A lit propeller on a toy needs current while it turns at 1,125 rpm, up to 0.1 A at 4.5 V. This contact brings the plus pole to a brass ring on the propeller's stem.

Datum: the centre of the fixing screw, 2.3 mm, driven from the front. Seen from the front, the propeller's upright axis lies 14.5 mm to the left of the screw; it is 4.07 mm behind the seat's face. The ring is 6 mm across and spans 9.8 to 14.3 mm above the screw. The seat is a recess 5.4 mm wide, open upward, whose walls stop the contact from turning.

Aim for a few tenths of a newton on the ring, so that it neither skips nor wears through. A wire is soldered on by hand. 200,000 a year, indoors.

Phosphor bronze is springy, conducts and solders, so foot, spring and contact can be one stamped strip, 0.3 mm thick. It is blanked and pierced in one stroke and then bent.

The foot is 5.2 mm wide, to sit between the recess walls, with a 2.5 mm hole. From it a stem rises, with room for the solder joint, and an arm 2 mm wide crosses to the ring, 12 mm above the screw. The arm runs 2 mm past the ring's axis, so small errors of place don't matter.

A bend 4.5 mm from the screw leans the arm 6° back to touch the front of the ring. Before fitting it is bent 6° further, so the ring pushes it back about 1 mm. Arm and stem together give about 2.6 mm per newton, which makes the force 0.3 to 0.4 N. The arm's stress is then about 160 MPa, low for spring strip. At the ring the rubbing speed is 0.35 m/s; wear is to be tested.

The model, in build123d:

```python
"""Ring wiper, as fitted. The origin is the screw's centre on the seat's face; y points up, z to the front."""

import math
from build123d import *

CLEAR_D = 2.5
WIPER_X, WIPER_T, WIPER_RISE, WIPER_FOOT = 14.5, 0.3, 12, 5.2
WIPER_KNEE = 4.5
WIPER_BEND = 6
CUT, KEEP = Mode.SUBTRACT, Mode.INTERSECT


def outline(corners, inset=0):
    """Lines and arcs round anticlockwise corners (x, y, radius), drawn inset further in."""
    points, bends = [Vector(x, y) for x, y, _ in corners], []
    for k, (p, (_, _, r)) in enumerate(zip(points, corners)):
        a, b = (p - points[k - 1]).normalized(), (points[(k + 1) % len(points)] - p).normalized()
        turn = math.atan2(a.cross(b).Z, a.dot(b))
        inward = Vector(-a.Y - b.Y, a.X + b.X).normalized()
        r = r and max(r - math.copysign(1, turn) * inset, 0.4 * r)
        p = p + inward * (inset / math.cos(turn / 2))
        leg = r * abs(math.tan(turn / 2))
        bends.append((p - a * leg, p + inward * math.copysign(r / math.cos(turn / 2) - r, turn), p + b * leg))
    edges = []
    for bend, after in zip(bends, bends[1:] + bends[:1]):
        if (bend[2] - bend[0]).length > 1e-6:
            edges.append(Edge.make_three_point_arc(*bend))
        edges.append(Edge.make_line(bend[2], after[0]))
    return Wire(edges)


def slab(corners, y0, y1, draft=0, inset=0):
    """An outline in x and z, extruded from y0 to y1; it narrows by draft."""
    face = Plane.XZ.offset(-y0) * Face(outline(corners, inset))
    way = Vector(0, y1 - y0, 0)
    face = face if face.normal_at().dot(way) > 0 else -face
    return Solid.extrude_taper(face, way, draft) if draft else Solid.extrude(face, way)


def plinth(corners, z0, z1, draft=0, inset=0):
    """The same for an outline in x and y, from z0 to z1."""
    return slab(corners, -z0, -z1, draft, inset).rotate(Axis.X, -90)


def rod(x, z, d, y0, y1, draft=0):
    """A round post along y, d across at y0; it narrows by draft."""
    plane, length = Plane((x, y0, z), (1, 0, 0), (0, y1 - y0, 0)), abs(y1 - y0)
    if draft:
        return Solid.make_cone(d / 2, d / 2 - length * math.tan(math.radians(draft)), length, plane)
    return Solid.make_cylinder(d / 2, length, plane)


def upright(x, y, d, z0, z1, draft=0):
    return rod(x, y, d, -z0, -z1, draft).rotate(Axis.X, -90)


def wiper_outline():
    reach, top, foot = WIPER_X + 2, WIPER_RISE, WIPER_FOOT / 2
    return [(-foot, -foot, 1), (foot, -foot, 1), (foot, top - 1, 1), (reach, top - 1, 0.4), (reach, top + 1, 0.4), (-1, top + 1, 1), (-foot, 3, 1)]


def make_shaft_wiper():
    end, fall = WIPER_X + 4, (WIPER_X + 4 - WIPER_KNEE) * math.tan(math.radians(WIPER_BEND))
    with BuildPart() as wiper:
        add(slab([(-4, 0, 0), (WIPER_KNEE, 0, 2 * WIPER_T), (end, -fall, 0), (end, WIPER_T - fall, 0), (WIPER_KNEE, WIPER_T, 3 * WIPER_T),
                  (-4, WIPER_T, 0)], -5, WIPER_RISE + 5))
        add(plinth(wiper_outline(), -3, 1), mode=KEEP)
        add(upright(0, 0, CLEAR_D, -1, 1), mode=CUT)
    return wiper.part


result = mirror(make_shaft_wiper(), Plane.YZ)
```
